- Transparent outer shell of a motorhome roof window's lid. It sheds rain, lets light in and carries everything else on the lid.
- Datum: window centre at the roof's outer face; x along the long side, z up.
- The frame below it covers 780 x 580 mm of roof; its upstand, 717 x 517 mm, rises to z 67.
- An inner skin, 711 x 511 mm with R48 corners, is bonded flat against its underside at z 74. Fixing pads sit under that at x ±325, 26 mm wide, and pull down up to 300 N each.
- Three hinge leaves, 48 mm wide, are bonded under the skirt at x 0 and ±255; hinge axis y -314, z 6.5.
- Top no higher than z 110. Roof field 950 x 750 mm.
- Wind suction 780 Pa; sun, rain, -20 to 70 °C.
- 20,000 a year.

Light, sun and a shell about 830 mm long suit acrylic sheet, vacuum-formed over a raised tool and trimmed at the rim. Moulding a part this size would need a far larger tool. Acrylic can crack at a hard knock in frost; I accept that for its clarity and weathering.

The sheet is 3 mm. Its skirt leans 28 to 37 degrees from upright, which frees it from the tool, and ends 15 mm above the roof. Inside, the rim measures 822 x 626.5 mm and overhangs the frame on every side: 13 mm at the hinges, 21 mm at the ends, 33.5 mm at the free edge. The shoulder has a 24 mm inside radius.

The top stays flat from x 310 outward, so that the inner skin is bonded right behind the pads. Inboard of that a crown rises 20 mm, which stiffens the middle and sheds water. The outside top is at z 97.

The part in FreeCAD (millimetres):

```python
"""Outer skin. Here the roof's outer face is at z = 52, so heights are 52 more than in the brief."""

from math import cos, radians
import FreeCAD as App
import Part
from FreeCAD import Vector

CORNER_X, CORNER_Y = 310, 210
NARROWER = CORNER_X - CORNER_Y
SKIN = 3
RIM, LAND = 67, 126
SKIRT = [(411, -303, 323.5, 95, RIM), (377, -272, 279, 62, LAND)]
SHOULDER_R, SKIRT_LEAN = 24, 31
CROWN = [(310, 34, LAND), (280, 50, LAND + 7), (215, 60, LAND + 16), (140, 35, LAND + 20)]


def section(width, height, r, y, z):
    """The outline of a rounded rectangle centred on (0, y) at height z."""
    dx, dy = width / 2 - r, height / 2 - r
    centres = [(dx, dy), (-dx, dy), (-dx, -dy), (dx, -dy)]
    arcs = [
        Part.makeCircle(r, Vector(cx, y + cy, z), Vector(0, 0, 1), 90 * i, 90 * (i + 1))
        for i, (cx, cy) in enumerate(centres)
    ]
    edges = []
    for arc, following in zip(arcs, arcs[1:] + arcs[:1]):
        edges += [arc, Part.makeLine(arc.lastVertex().Point, following.firstVertex().Point)]
    return Part.Wire(edges)


def dome(grow):
    """The room under the outer skin, grown by its thickness."""
    side = grow / cos(radians(SKIRT_LEAN))
    crown = Part.makeLoft(
        [section(2 * a, 2 * (a - NARROWER), r, 0, z + grow) for a, r, z in CROWN],
        True,
        False,
        False,
        8,
    )
    skirt = Part.makeLoft(
        [
            section(2 * (a + out), back - front + 2 * out, r + out, (front + back) / 2, z + rise)
            for (a, front, back, r, z), out, rise in zip(SKIRT, (side, side - grow / 2), (0, grow))
        ],
        True,
        True,
    )
    top = max(skirt.Faces, key=lambda face: face.CenterOfMass.z)
    return skirt.makeFillet(SHOULDER_R + grow, top.Edges).fuse(crown)


result = dome(SKIN).cut(dome(0))
Part.show(result)
```
